On this robotic mower the cutter motor sits in a turned aluminium cup, 76 mm across, that slides up and down 40 mm to set the cutting height. Design the fixed guide for it.

The datum is the top of four screw bosses in the housing, on a 76 mm square about the cup's axis. The housing has a round recess, 82.7 mm across, reaching 8.2 mm below the datum. An O-ring on the cup lies just under that level, and the guide must close its groove from above. At its lowest the cup's flange comes down to 29 mm above the datum and must not touch.

A 6 mm steel pin, 80 mm long, has to stand 46 mm from the axis, opposite the middle of one side of the screw square, its foot 2 mm above the datum. It keeps the cup from turning against 0.5 N m, the most that the height screw passes on. The space is dry but warm from the motor. 20,000 a year.

I make the guide as long as the room allows: a sleeve from 8 mm below the datum to 27.4 above, 1.6 mm short of the cup's lowest flange position. Its lower end, 82.4 mm across, centres in the housing's recess and closes the O-ring groove. An 87 mm square flange, 3 mm thick, takes the four screws.

The bore can't be a true cylinder straight from the mould. Two cores meet at its middle, so it is 76.4 mm there and 76.8 towards the ends. The price is tilt: 0.4 mm over 17 mm lets the cup lean about 1.3 degrees before it touches at both ends, and that needs a test with the cutter running. The same lean drops the cup's flange by 40.9 x tan 1.3° = 0.9 mm at the sleeve's rim, so a gap of only 0.6 there lets the flange touch at the lowest setting. That is why the sleeve stops 1.6 mm short: at full lean 1.6 - 0.9 = 0.7 mm is left.

At 46 mm the pin sees 0.5 / 0.046 = 11 N. A boss that overhangs the flange's edge and is joined to the sleeve grips it over 11.5 mm in a 5.95 mm hole.

PBT with 30% glass keeps its size in warmth and damp, which a sliding fit needs.

The model, in CadQuery:

```python
"""Cutter guide. The cup's axis is x = y = 0; the datum, the top of the screw bosses, is z = 119."""

import math
import cadquery as cq

DRAFT = 1
WALL = 3
SCREW_CLEAR = 4.5
LIFT = 20
CUP_D = 76
CUP_FLANGE_Z = 168
CUP_SCREW_R = 46
OVERTRAVEL = 0.6  # gap that stays between the guide's top and the cup's flange at its lowest, even when the cup leans
LEAN_DROP = 1  # room for the flange's dip at the sleeve's rim when the cup leans
GLAND_Z = 111
GUIDE_FLANGE_Z = 119
GUIDE_TOP = CUP_FLANGE_Z - LIFT - OVERTRAVEL - LEAN_DROP
GUIDE_PITCH = 76
ROD_D = 6
ROD_ANGLE = 0


def root_radius(d, h, draft=DRAFT):
    """The radius at the root of a round boss of height h, d across at its tip."""
    return d / 2 + h * math.tan(math.radians(draft))


def turned(profile, at=(0, 0)):
    """Revolves (r, z) corners about the vertical through a point."""
    return cq.Workplane("XZ", origin=(*at, 0)).polyline(profile).close().revolve(360, (0, 0, 0), (0, 1, 0))


ROD_AT = (CUP_SCREW_R * math.cos(math.radians(ROD_ANGLE)), CUP_SCREW_R * math.sin(math.radians(ROD_ANGLE)))
ROD_FOOT = GUIDE_FLANGE_Z + 2

outside = CUP_D + 6.4
flange = cq.Sketch().rect(GUIDE_PITCH + 11, GUIDE_PITCH + 11).vertices().fillet(5.5)
guide = cq.Workplane("XY", origin=(0, 0, GUIDE_FLANGE_Z)).placeSketch(flange).extrude(WALL, taper=2)
guide = guide.union(turned([
    (0, GLAND_Z),
    (outside / 2, GLAND_Z),
    (root_radius(outside, GUIDE_FLANGE_Z - GLAND_Z), GUIDE_FLANGE_Z),
    (root_radius(outside - 0.6, GUIDE_TOP - GUIDE_FLANGE_Z, 0.7), GUIDE_FLANGE_Z),
    ((outside - 0.6) / 2, GUIDE_TOP),
    (0, GUIDE_TOP),
]))

mouth, seat = GUIDE_FLANGE_Z + 14, ROD_D / 2 - 0.025
guide = guide.union(turned([
    (0, GUIDE_FLANGE_Z),
    (root_radius(ROD_D + 6.4, mouth - GUIDE_FLANGE_Z), GUIDE_FLANGE_Z),
    ((ROD_D + 6.4) / 2, mouth),
    (0, mouth),
], ROD_AT))
guide = guide.cut(turned([(0, ROD_FOOT), (seat, ROD_FOOT), (seat, mouth - 0.5), (seat + 0.5, mouth), (0, mouth)], ROD_AT))

waist = (GLAND_Z + GUIDE_TOP) / 2
guide = guide.cut(turned([
    (0, GLAND_Z),
    (CUP_D / 2 + 0.4, GLAND_Z),
    (CUP_D / 2 + 0.2, waist),
    (CUP_D / 2 + 0.4, GUIDE_TOP - 0.8),
    (CUP_D / 2 + 1, GUIDE_TOP),
    (0, GUIDE_TOP),
]))

screws = (
    cq.Workplane("XY", origin=(0, 0, GUIDE_FLANGE_Z))
    .rarray(GUIDE_PITCH, GUIDE_PITCH, 2, 2)
    .circle(SCREW_CLEAR / 2)
    .extrude(WALL)
)
result = guide.cut(screws)
```
